- Joins the end of an RF coil to a capacitor's terminal rod: about 7 A rms at 13.56 MHz, up to 2 kV peak to earth.
- Datum: centre of an insulator's top face, with an M3 thread. The coil's flattened end is screwed down on top of the strap there.
- Terminal: M4 rod running front to rear, its axis 31 mm to the right and 6 mm above the datum.
- The strap seats on a nut face 4 mm behind the datum, and a second nut clamps it from the rear.
- The capacitor's frame lies in front of that nut.
- Earthed floor 15 mm below; earthed panel 35 mm behind.
- The capacitor's steel foot is earthed too. Its upright stands on the frame's rear face, from 42 mm right of the datum, and ends 0.5 mm below datum height. An M3 stud holds the foot 41 mm right of and 10.5 mm behind the datum; its tip is 6.5 mm below datum height.
- Dry room air; 300 a year.

At 13.56 MHz the current stays in the outer 0.02 mm of copper, so width and a plated surface count for more than thickness. The strap is 12 mm wide and 0.61 mm thick, silver plated, and stiff enough to stand between its two screws.

A tab turned up at the right end carries a 4.5 mm hole for the M4 rod, 6 mm above the strap's underside. From the tab the strap runs rearward, away from the frame. It then goes left at 12 mm behind the datum and forward to the insulator, where it has a 3.4 mm hole.

Everything but the tab lies level with the insulator's top, so it keeps the full 15 mm to the floor, and its rear edge stays 17 mm from the panel. The nearest earthed metal is the capacitor's foot, just under 6 mm from the strap's right edge, with its stud at 7 mm. At 2 kV the smaller gap sees about 0.35 kV/mm on average; dry air breaks down at about 3 kV/mm in an even field. The run's ends and corners are round, which avoids points at high voltage. The tab's two top corners stand at the same 2 kV and would be such points if left square, so they are rounded to 3 mm in the blank. One laser blank and one bend make it.

CAD program (FreeCAD, mm):

```python
"""Link strap, in the whole product's coordinates: +X right, +Y rear, +Z up.

The brief's datum, the centre of the insulator's top face, is at (84, 223, 16.52).
"""

import math

import FreeCAD as App
import Part
from FreeCAD import Vector

SHEET = 1.52
CLEAR_M3 = 3.4
CLEAR_M4 = 4.5
TUNE_X = 141
SHAFT_Z = 48.5
TUNE_Y = 153
ROD_AT = 26
FRAME_T = 5
FRAME_GAP = 65
WASHER_T = 0.8
NUT_T = 3.2
TERMINAL = FRAME_T + WASHER_T + NUT_T
COIL_X = 58
COIL_Y = 138
COIL_TURNS = 10
COIL_PITCH = 8.5
COIL_LEG = 32
COIL_EYE = 6
POST_H = 15
LINK_RUN_Y = 235
STRAP_T = 0.61
STRAP_W = 12
TAB_CORNER = 3
STRAP_TOP = SHEET + POST_H + STRAP_T
POSTS = [(COIL_X - COIL_LEG + COIL_EYE, COIL_Y), (COIL_X + COIL_LEG - COIL_EYE, COIL_Y + COIL_TURNS * COIL_PITCH)]


def line(a, b):
    return Part.LineSegment(a, b).toShape()


def arc(a, mid, b):
    return Part.Arc(a, mid, b).toShape()


x = TUNE_X - ROD_AT
y = TUNE_Y + FRAME_GAP + TERMINAL
eye = SHAFT_Z - ROD_AT
z = STRAP_TOP - STRAP_T
post_x, post_y = POSTS[1]
r = STRAP_W / 2
d = r * math.sqrt(0.5)

# Upright and its bend, in section across the strap
inner = STRAP_T
outer = 2 * STRAP_T
bend_y = y + outer
bend_z = z + outer
c = math.sqrt(0.5)


def section(py, pz):
    return Vector(x - r, py, pz)


profile = Part.Wire([
    line(section(y, eye + r), section(y, bend_z)),
    arc(section(y, bend_z), section(bend_y - outer * c, bend_z - outer * c), section(bend_y, z)),
    line(section(bend_y, z), section(bend_y, STRAP_TOP)),
    arc(section(bend_y, STRAP_TOP), section(bend_y - inner * c, bend_z - inner * c), section(y + STRAP_T, bend_z)),
    line(section(y + STRAP_T, bend_z), section(y + STRAP_T, eye + r)),
    line(section(y + STRAP_T, eye + r), section(y, eye + r)),
])
upright = Part.Face(profile).extrude(Vector(STRAP_W, 0, 0))

# The tab's top corners, rounded to avoid points at high voltage
corners = [e for e in upright.Edges
           if abs(e.CenterOfMass.z - (eye + r)) < 0.001 and abs(e.CenterOfMass.x - x) > r - 0.001]
upright = upright.makeFillet(TAB_CORNER, corners)


# Flat run from the bend to the post
def flat(px, py):
    return Vector(px, py, z)


outline = Part.Wire([
    line(flat(x + r, bend_y), flat(x + r, LINK_RUN_Y)),
    arc(flat(x + r, LINK_RUN_Y), flat(x + d, LINK_RUN_Y + d), flat(x, LINK_RUN_Y + r)),
    line(flat(x, LINK_RUN_Y + r), flat(post_x, LINK_RUN_Y + r)),
    arc(flat(post_x, LINK_RUN_Y + r), flat(post_x - d, LINK_RUN_Y + d), flat(post_x - r, LINK_RUN_Y)),
    line(flat(post_x - r, LINK_RUN_Y), flat(post_x - r, post_y)),
    arc(flat(post_x - r, post_y), flat(post_x, post_y - r), flat(post_x + r, post_y)),
    line(flat(post_x + r, post_y), flat(post_x + r, LINK_RUN_Y - r)),
    line(flat(post_x + r, LINK_RUN_Y - r), flat(x - r, LINK_RUN_Y - r)),
    line(flat(x - r, LINK_RUN_Y - r), flat(x - r, bend_y)),
    line(flat(x - r, bend_y), flat(x + r, bend_y)),
])
run = Part.Face(outline).extrude(Vector(0, 0, STRAP_T))

strap = upright.fuse(run).removeSplitter()

post_hole = Part.makeCylinder(CLEAR_M3 / 2, 3 * STRAP_T, Vector(post_x, post_y, z - STRAP_T))
eye_hole = Part.makeCylinder(CLEAR_M4 / 2, 3 * STRAP_T, Vector(x, y - STRAP_T, eye), Vector(0, 1, 0))
strap = strap.cut(post_hole).cut(eye_hole)

result = strap
Part.show(result)
```
